One half of a split housing for the worm gearbox in a robot's arm; the other half holds the screw threads. Split plane y = 0, wheel on the y axis, worm parallel to z at x = −24.05; mm.

- Wheel: 34.6 × 11. Its 17 × 26 × 5 bearing, y 8.5 to 13.5, pushes with 980 N.
- Worm: 21 × 20. Two 10 × 22 × 6 bearings at z ±13 to ±19, a shim above. Thrust 1,200 N on both halves together.
- Servo: x −34 to 6, y ±10, z −61 to −23, plugs at its foot.
- Hexagonal spindle, 14 across flats, corner toward +y, z −100 to −82, clamped by M4 bolts at (±12, −91).
- Neighbours' faces: y = 15.5 at the wheel, 15 at the tail. A third of the gearboxes lie against the chest frame, at y = 15 all over.
- Arm stop: posts on a ring 38 to 64 across, below z = −100.
- Indoors, greased. 600 a year.

Splitting the housing along the worm's axis and across the wheel's lets wheel, worm and servo be laid into one half and closed with this one. It is printed in PA12 powder, which forms all the pockets at once.

The wheel's bearing sits in a 26.1 mm seat behind a 1.5 mm lip and is bonded in. Its 980 N on 26 × 5 mm is 7.5 MPa. Half the worm's thrust, 600 N on the 63 mm² of shoulder in this half, is 9.5 MPa. PA12 yields at about 45.

The tail grips the spindle in a vee, with 0.25 mm of room at the side flats. The bolts alone don't surely clamp it without play: the vee has the spindle's own size and the halves already meet at y = 0, so a vee that prints 0.1 mm too deep would stay that much loose. The hexagon is therefore bedded in both halves' vees with the wheel bearing's retaining compound, which fills that gap and sets with the bolts tight, before the arm is loaded. The spindle is degreased and wiped with activator first, as aluminium and PA12 hardly start the cure. The compound goes on thinly, to keep it out of the bearing below the tail, and is removable, so the tail can be opened again. Below the vee a heel meets the arm's stop posts.

Four screws close the housing. Round two of them lie sockets for hollow dowels. The second is 0.8 mm longer than wide and takes up the scatter of printing. Screw heads are sunk 8 mm, so the outer face slides into its fork. Openings lead to the plugs and cool the servo.

CAD program (build123d, mm):

```python
"""Gearbox lid."""

import math
from build123d import *

ADD, CUT, KEEP = Mode.ADD, Mode.SUBTRACT, Mode.INTERSECT
SIDES = (1, -1)  # both signs, for mirrored places
CLEAR = {2.2: 2.5, 2.9: 3.3, 3: 3.4, 4: 4.5, 5: 5.5, 6: 6.6, 8: 9}  # clearance holes by screw size
WIDE_CLEAR = 3.5  # clearance holes of the 2.9 screws that lie away from a housing's dowels
PILOT = {2.2: 1.7, 2.9: 2.3, 3.9: 3.1}  # pilot holes for tapping screws
PLAY = 0.2  # printed pockets, across: half of it a side
BOND = 0.2  # glue line
SEAT_GAP = 0.1  # the wheel bearing's printed seat is this much wider, and bonded with a removable retaining compound; the worm bearings' seats have no gap
SERVO = ((-10, 30), (-10, 10), (-38, 0))  # case about its output, which points to +z
BEARINGS = {"6803": (17, 26, 5), "6900": (10, 22, 6), "6805": (25, 37, 7)}
SPIGOT_D, SPIGOT_H, SPIGOT_SLOT = 5.6, 1.5, 0.8  # hollow dowels round two screws of a split housing; the second one's socket is a slot, this much longer than wide
WORM_MODULE = 1.5
WHEEL_TEETH = 20
WORM_PITCH_D = 18
WORM_HELIX = 4.8
WHEEL_FACE = 11
WORM_LEAD = math.pi * WORM_MODULE / math.cos(math.radians(WORM_HELIX))
WORM_X = -(WORM_PITCH_D + WHEEL_TEETH * WORM_LEAD / math.pi) / 2
WORM_SEAT_Z = 13
WORM_SERVO_Z = -23
WORM_SHIM, SEAT_RELIEF = (16, 22, 0.3), 0.4  # a DIN 988 shim takes up the worm's end play; the seats' inner shoulders stand clear of its bearings
WHEEL_SEAT_Y = 8.5
HUB_SHOULDER = 19.5
WHEEL_RIM = 34.6
GEARBOX_HALF, GEARBOX_BACK, GEARBOX_TAIL, TAIL_HALF = 15, -37.5, 100, 17
GEARBOX_SCREWS = [(-7.5, 20.5), (11, -19.5), (11, -57), (-29, -70)]
GEARBOX_HEAD_Y = 7
TAIL_BOLTS = [(u * 12, -91) for u in SIDES]
SENSOR, SENSOR_WINDOW = ((-5, 5), (6.3, 8.3), (-19.5, -13.5)), 7.6
TAIL_ROOM = 0.25  # the tail grips the spindle's hexagon in two vees; its other two flats and its groove have this much room, a side
GEARBOX_CLIP = (10.5, -45)
SPINDLE_HEX, SPINDLE_BORE, SPINDLE_GROOVE, GROOVE_W = 14, 9, 12, 3.2
SPINDLE = (18, 29, 6)
HEEL_RING, HEEL_ANGLE, HEEL_H = (38, 64), 28, 5.5  # the twist's stop, which bears 60 N m


def box(x, y, z, r=0, about=Axis.Z):
    (x0, x1), (y0, y1), (z0, z1) = sorted(x), sorted(y), sorted(z)
    solid = Solid.make_box(x1 - x0, y1 - y0, z1 - z0, Plane((x0, y0, z0)))
    return solid.fillet(r, solid.edges().filter_by(about)) if r else solid


def block(x, y, z, mode=ADD, r=0, about=Axis.Z):
    """A block between the given limits, its edges along one axis rounded by r."""
    add(box(x, y, z, r, about), mode=mode)


def cylinder(d, a, b):
    a, b = Vector(a), Vector(b)
    return Solid.make_cylinder(d / 2, (b - a).length, Plane(a, z_dir=b - a))


def boss(d, a, b):
    add(cylinder(d, a, b))


def bore(d, a, b):
    add(cylinder(d, a, b), mode=CUT)


def cross_holes(d, spots, y):
    """Fore-and-aft holes at (x, z) between two depths."""
    add([cylinder(d, (x, y[0], z), (x, y[1], z)) for x, z in spots], mode=CUT)


def polygon(points):
    return Face(Wire.make_polygon(points))


def prism(outline, span, plane=Plane.XY, mode=ADD):
    """Extrudes a face, or a polygon of points, between two distances from a plane."""
    face = outline if isinstance(outline, Face) else polygon(outline)
    add(Solid.extrude(plane.offset(span[0]) * face, plane.z_dir * (span[1] - span[0])), mode=mode)


def turned(profile, mode=ADD, at=Location()):
    """Revolves a profile of (diameter, z) about z."""
    add(at * Solid.revolve(polygon([(d / 2, 0, z) for d, z in profile]), 360, Axis.Z), mode=mode)


def sectors(inside, outside, z, angle, mode=ADD, at=Location(), turns=(0, 180)):
    """Pieces of a ring, about the given turns from +x."""
    section = polygon([(inside / 2, 0, z[0]), (outside / 2, 0, z[0]), (outside / 2, 0, z[1]), (inside / 2, 0, z[1])])
    add([at * Rot(0, 0, turn - angle / 2) * Solid.revolve(section, angle, Axis.Z) for turn in turns], mode=mode)


def both(half):
    return (-half, half)


def grown(limits, by):
    return [(lo - by, hi + by) for lo, hi in limits]


def facing(at, way, x=None):
    """A place whose z axis points the given way."""
    return Location(Plane(at, x_dir=x, z_dir=way))


def opposed(spots):
    """The spots, and the same turned half round."""
    return spots + [(-x, -y) for x, y in spots]


def spigot(at):
    turned([(3, 0), (SPIGOT_D, 0), (SPIGOT_D, SPIGOT_H - 0.4), (SPIGOT_D - 0.6, SPIGOT_H), (3, SPIGOT_H)], at=at)


def spigot_sockets(spots, plane, screw_depth):
    """The first dowel locates and the second only clocks, so its socket and screw hole are slots that point at the first."""
    first, second = map(Vector, spots)
    toward = math.degrees(math.atan2(first.Y - second.Y, first.X - second.X))
    for d, depth in ((SPIGOT_D + PLAY, math.copysign(SPIGOT_H + 0.3, screw_depth)), (CLEAR[2.9], screw_depth)):
        with BuildSketch(plane) as sockets:
            with Locations(first):
                Circle(d / 2)
            with Locations(second):
                SlotCenterToCenter(SPIGOT_SLOT, d, rotation=toward)
        extrude(sockets.sketch, depth, mode=CUT)


side = 1

face, back = side * GEARBOX_HALF, GEARBOX_BACK
_, wheel_seat, wheel_width = BEARINGS["6803"]
_, worm_seat, worm_width = BEARINGS["6900"]
seat_start, seat_end = WORM_SEAT_Z - SEAT_RELIEF, WORM_SEAT_Z + worm_width
shim_end = seat_end + WORM_SHIM[2]
with BuildPart() as half:
    with BuildSketch(Plane.XZ) as outline:
        Polygon((back, 22), (back, -73), (-HEEL_RING[1] / 2 - 1, 1 - GEARBOX_TAIL), (TAIL_HALF, 1 - GEARBOX_TAIL), (TAIL_HALF, -80), (15.5, -60), (15.5, 0), (-8, 22), align=None)
        fillet(outline.vertices().filter_by_position(Axis.X, back, back), 4)
        Circle(21)
        with Locations(GEARBOX_SCREWS[0]):
            Circle(4.3)
    extrude(amount=GEARBOX_HALF, both=True)
    block((back, 40), both(GEARBOX_HALF), (-GEARBOX_TAIL, 40), KEEP, r=8)
    boss(HUB_SHOULDER, (0, 0, -GEARBOX_TAIL), (0, 0, 1 - GEARBOX_TAIL))  # meets the spindle's shoulder; the tail round it ends 1 higher
    lip = WHEEL_SEAT_Y + wheel_width
    for d, reach in ((WHEEL_RIM + 1.4, WHEEL_FACE / 2 + 0.7), (wheel_seat + SEAT_GAP, lip), (wheel_seat - 2.4, GEARBOX_HALF)):
        bore(d, (0, -reach, 0), (0, reach, 0))
    turned([(0, WORM_SERVO_Z), (18, WORM_SERVO_Z), (18, -seat_end), (worm_seat, -seat_end), (worm_seat, -seat_start), (19, -seat_start), (19, -11), (23, -11), (23, 11),
            (19, 11), (19, seat_start), (worm_seat, seat_start), (worm_seat, shim_end), (17, shim_end), (17, seat_end + 1), (0, seat_end + 1)], CUT, Pos(WORM_X, 0, 0))
    add(Pos(WORM_X, 0, WORM_SERVO_Z) * box(*grown(SERVO, PLAY / 2)), mode=CUT)
    block((-23, 5), both(20), (-78, WORM_SERVO_Z + SERVO[2][0] + 4), CUT, 4, Axis.Y)  # plugs and cables
    block((-24, 0), both(20), (-50, -30), CUT, 4, Axis.Y)  # air for the servo
    pocket = grown(SENSOR, PLAY / 2)
    block(pocket[0], (0, side * (SENSOR[1][1] + BOND / 2)), pocket[2], CUT)
    block(both(SENSOR_WINDOW / 2), (0, side * (SENSOR[1][1] + BOND / 2)), (pocket[2][1], 0), CUT)  # sensor and magnet lie in the other half: here pocket, window, hole and groove stay empty
    bore(3, (0, 0, -17), (0, face, -17))
    block(both(1.5), (face - side * 3, face), (-62, -17), CUT)  # groove for the sensor's lead, used in the other half only
    apex, flat = SPINDLE_HEX / 3 ** 0.5, SPINDLE_HEX / 2 + TAIL_ROOM
    vee = [(x, apex - abs(x) * math.tan(math.radians(30))) for x in (flat, 0, -flat)]  # the spindle's own size: the hexagon is bedded in retaining compound, which takes up the scatter of printing
    prism(opposed(vee), (-GEARBOX_TAIL, SPINDLE[0] + TAIL_ROOM - GEARBOX_TAIL), mode=CUT)
    rib_z = SPINDLE[0] / 2 - GEARBOX_TAIL
    boss(17, (0, 0, rib_z - GROOVE_W / 2 + TAIL_ROOM), (0, 0, rib_z + GROOVE_W / 2 - TAIL_ROOM))  # rib in the spindle's groove
    bore(SPINDLE_GROOVE + 2 * TAIL_ROOM, (0, 0, rib_z - 3), (0, 0, rib_z + 3))
    bore(SPINDLE_BORE, (0, 0, rib_z), (0, 0, -70))
    cross_holes(CLEAR[4], TAIL_BOLTS, both(GEARBOX_HALF))
    sectors(*HEEL_RING, (-HEEL_H, 1), HEEL_ANGLE, at=Pos(0, 0, -GEARBOX_TAIL), turns=[180])  # the heel meets a post of the turn housing before the cable winds up
    cross_holes(PILOT[2.9], [GEARBOX_CLIP], (face - side * 9, face))
    prism([(face, 20), (face, 26), (face - side * 2, 26)], both(50), Plane.YZ, CUT)  # leads it into the fork
    block(both(50), (0, face), both(120), KEEP)
    dowels = GEARBOX_SCREWS[1::2]
    if side > 0:
        spigot_sockets(dowels, Plane.XZ, -face)
        cross_holes(WIDE_CLEAR, GEARBOX_SCREWS[::2], (0, face))
        cross_holes(6, GEARBOX_SCREWS[:3], (GEARBOX_HEAD_Y, face))
        cross_holes(6.5, dowels[1:], (GEARBOX_HEAD_Y, face))
    else:
        for x, z in dowels:
            spigot(facing((x, 0, z), (0, 1, 0)))
        cross_holes(PILOT[2.9], GEARBOX_SCREWS, (-12, 0))

result = half.part
```
